This plate closes a robot joint's motor, holds the rotor's rear bearing and carries the brake and electronics. Heights are from the end of the motor's sleeve; angles from the joint's branch.

- Sleeve: 68 mm bore, 86 outside, six M3 threads at radius 38.5, from 30°. The winding inside it ends 2 mm below the sleeve's end.
- Bearing: 37 mm across, from 1 to 8 high, bonded in. A 28.4 mm spacer turns on its inner ring.
- Standing on a face at 9: M3 standoffs at radius 49, at 48° and 60° and every 120° on; a brake guide for a 9 mm hole at radius 45, 240°, with M2.5 posts 12 mm to each side; a heat block with two M3 screws, 47.5 mm out along the 94° line and 12 mm to each side of it.
- Leads pass outside radius 48, 14 mm wide at 0° and 10 mm at 120°.
- Cap lugs reach in to radius 53.1.

The guide may be struck sideways with 760 N. The block brings 4.8 W. We build 2,400 a year.

The rotor's centring matters most. The 37.02 mm bearing seat and the 67.96 mm pilot that enters the sleeve both open to the underside, so they can be turned in one chucking. A 1 mm lip stops the bearing at the top. Its 30.8 mm hole clears the turning spacer by 1.2 mm all round.

The plate is 6061-T6, turned from bar, notched on the mill, drilled and tapped. Aluminium also spreads the block's 4.8 W into the housing.

It is 9 mm thick, which gives the M3 screws and standoffs ample thread and the brake guide a long press fit. At 105.6 mm across it reaches past the sleeve to carry the outer posts, and still clears the cap's lugs by 0.3 mm. Two open notches, 15 and 11 mm wide, let the leads past. Six M3 screws hold it down.

CAD program (CadQuery, mm):

```python
"""Large motor cover. The sleeve's end is at z = 19, the joint's branch toward +x."""

import cadquery as cq

CLEARANCE = {2.5: 2.9, 3: 3.4, 4: 4.5, 5: 5.5, 8: 9}
LEAD = 0.5  # lead-in chamfer
EDGE = 0.3
SLIP = 0.04  # on the diameter, off the shaft
BEARING_PLAY = 0.02

HARNESS_ANGLE, MOTOR_ANGLE, BRAKE_ANGLE = 0, 120, 240
NOTCH_WIDTH = 11
PLUG_NOTCH_WIDTH = 15
LIP = 1  # the lip over the rear bearing
GUIDE_D = 9
BRAKE_SPAN = 24
BRAKE_SCREW = 2.5
HEAT_ANGLE = 94
HEAT_SCREW_SPAN = 24
HEAT_SCREW = 3
HEAT_FOOT_R = 47.5

sleeve_top = 19
winding_d = 67
bearing_d, inner_ring_d = 37, 28.8
cover_top, cover_r, cover_screw_r = 28, 52.8, 38.5
post, post_r, post_turn = 3, 49, -12
pin_r, lead_r = 45, 49

step_d = winding_d + 1  # the shoulder that the stator stops on, and the motor cover's pilot
cover_notch_r = lead_r - 3.5

pilot, bottom, hole = (step_d - SLIP) / 2, sleeve_top - 1.5, inner_ring_d / 2 + 1
seat, thickness = (bearing_d + BEARING_PLAY) / 2, cover_top - sleeve_top


def notch(angle, width, corner=3.5):
    return (
        cq.Workplane("XY")
        .box(30, width, thickness, centered=(True, True, False))
        .edges("|Z")
        .fillet(corner)
        .translate((cover_notch_r + 15, 0, sleeve_top))
        .rotate((0, 0, 0), (0, 0, 1), angle)
    )


cover = (
    cq.Workplane("XZ")
    .polyline([
        (seat, bottom),
        (pilot, bottom),
        (pilot, sleeve_top),
        (cover_r, sleeve_top),
        (cover_r, cover_top),
        (hole, cover_top),
        (hole, cover_top - LIP),
        (seat, cover_top - LIP),
    ])
    .close()
    .revolve(360, (0, 0, 0), (0, 1, 0))
)
cover = cover.faces("<Z").edges().chamfer(LEAD)
cover = cover.edges(cq.selectors.RadiusNthSelector(-1)).chamfer(EDGE)

cover = cover.cut(notch(HARNESS_ANGLE, PLUG_NOTCH_WIDTH)).cut(notch(MOTOR_ANGLE, NOTCH_WIDTH))

# Cover screws, then the threads for the posts and the pillars
cover = (
    cover.faces(">Z")
    .workplane(origin=(0, 0, cover_top))
    .polarArray(cover_screw_r, 30, 360, 6)
    .hole(CLEARANCE[post])
    .polarArray(post_r, 60 + post_turn, 360, 3)
    .hole(post)
    .polarArray(post_r, 60, 360, 3)
    .hole(post)
)

# Brake legs and guide
cover = (
    cover.faces(">Z")
    .workplane(origin=(0, 0, cover_top))
    .transformed(rotate=(0, 0, BRAKE_ANGLE))
    .pushPoints([(pin_r, -BRAKE_SPAN / 2), (pin_r, BRAKE_SPAN / 2)])
    .hole(BRAKE_SCREW)
    .pushPoints([(pin_r, 0)])
    .hole(GUIDE_D)
)

# Heat block
cover = (
    cover.faces(">Z")
    .workplane(origin=(0, 0, cover_top))
    .transformed(rotate=(0, 0, HEAT_ANGLE))
    .pushPoints([(HEAT_FOOT_R, -HEAT_SCREW_SPAN / 2), (HEAT_FOOT_R, HEAT_SCREW_SPAN / 2)])
    .hole(HEAT_SCREW)
)

result = cover
```
